The last turning part of a welding robot's wrist carries the torch bracket, and the torch cable runs through it.

Datum: the tool face, on the tool axis; distances run back into the wrist.
- Tool side: five M4 threads on a 55 mm circle at 60° steps, and a 4 mm dowel in the sixth place. The clear way is 44 mm, and H7 at its mouth, where the torch's insulating disc centres with a pilot 3 mm long.
- Crossed-roller bearing: inner ring 60 mm bore, front face at 15 mm. This part must clamp it.
- Ring gear behind: six M3 threads on a 52 mm circle, 30° off the M4 threads. It has a 46.5 mm centring bore 2.9 mm deep, and its front face lies 0.1 mm behind the bearing's.
- Lip seal 66 × 74 × 4 mm, from 9 to 13 mm.
- A 6 mm gauge key must mark the zero position. It also enters a slot in the fixed ring that holds the seal, 105° anticlockwise from the dowel as seen from the tool.
- 6 kg payload plus torch; peak torque 12 N m; hose-down water.
- 500 a year.

The seal asks for a hard, smooth 66 mm surface and the bearing for a stiff clamp, so the flange is C45 steel, turned from hollow bar and nickel-plated against water.

It is 15 mm thick with a 44 mm bore. The rim tapers to 63 mm at the back, so the seal's lip slides on. That back face presses on the bearing's inner ring. The ring gear stays 0.1 mm away, so the screws clamp the bearing and not the gear. Six M3 at 3.8 kN put about 130 MPa on the contact and hold 105 N m by friction, against 12 N m.

A spigot 2 mm long centres the flange in the gear. The M3 heads sink 5 mm into the face, so the tool sits flat over them. The M4 threads are 9 mm deep and lie between those heads. A 6 mm slot in the rim takes the gauge key.

The part in CadQuery (millimetres):

```python
"""Tool flange. Its axis is y: the tool face stands at y = -80, and +y runs back into the wrist."""

import cadquery as cq

FLANGE_OFFSET = 80
SLIP = 0.03  # comes off a spigot that slides into an H7 bore
NOSE_LENGTH, NOSE_DROP = 2.6, 3  # the cone on a shaft that enters a lip seal
PITCH = {3: 0.5, 4: 0.7, 5: 0.8, 6: 1, 8: 1.25, 10: 1.5, 12: 1.75}
CLEARANCE = {3: 3.4, 4: 4.5, 5: 5.5, 6: 6.6, 8: 9, 10: 11, 16: 18}
COUNTERBORE = {3: 6, 4: 8, 5: 10, 6: 11, 8: 15}
ZERO_GAUGE = 6
J6_ZERO = 15
J6_SEAL = (66, 74, 4)
WRIST_BORE = 44
PLATE_FACE = -65
SEAL_RING_FACE = -71

CHAMFER = 0.3
TOOL_FACE = -FLANGE_OFFSET
SPIGOT_END = PLATE_FACE + 2

seal_r = J6_SEAL[0] / 2
nose_r = seal_r - NOSE_DROP / 2
spigot_r = (46.5 - SLIP) / 2
bore_r = WRIST_BORE / 2

# The turned blank: corners (radius, level) along the outside, then back along the bore
blank = (
    cq.Workplane("XY")
    .polyline([
        (seal_r - CHAMFER, TOOL_FACE),
        (seal_r, TOOL_FACE + CHAMFER),
        (seal_r, PLATE_FACE - NOSE_LENGTH),
        (nose_r, PLATE_FACE - CHAMFER),
        (nose_r - CHAMFER, PLATE_FACE),
        (spigot_r, PLATE_FACE),
        (spigot_r, SPIGOT_END - CHAMFER),
        (spigot_r - CHAMFER, SPIGOT_END),
        (bore_r + CHAMFER, SPIGOT_END),
        (bore_r, SPIGOT_END - CHAMFER),
        (bore_r, TOOL_FACE + CHAMFER),
        (bore_r + CHAMFER, TOOL_FACE),
    ])
    .close()
    .revolve(360, (0, 0, 0), (0, 1, 0))
)

flange_screw = 3
flange_screw_head = PLATE_FACE - 10
tool_screw = 4
thread_depth = 9

result = (
    blank.copyWorkplane(cq.Workplane("XZ", origin=(0, TOOL_FACE, 0)))
    # Flange screws, sunk into the tool face
    .polarArray(52 / 2, 0, 360, 6)
    .cboreHole(CLEARANCE[flange_screw], COUNTERBORE[flange_screw], flange_screw_head - TOOL_FACE)
    # Tapped holes for the tool screws: thread, then core drill
    .polarArray(55 / 2, -30, 240, 5)
    .circle(tool_screw / 2)
    .cutBlind(-thread_depth)
    .polarArray(55 / 2, -30, 240, 5)
    .circle((tool_screw - PITCH[tool_screw]) / 2)
    .cutBlind(-(thread_depth + 2 * PITCH[tool_screw]))
    # Reamed hole for the tool dowel
    .pushPoints([(0, -55 / 2)])
    .circle(4 / 2)
    .cutBlind(-7)
    # A slot for the gauge key, from the radius 29 out through the rim
    .polarArray(29 + ZERO_GAUGE / 2 + 8 / 2, J6_ZERO, 360, 1)
    .slot2D(8 + ZERO_GAUGE, ZERO_GAUGE)
    .cutBlind(-(SEAL_RING_FACE - 2 - TOOL_FACE))
)
```
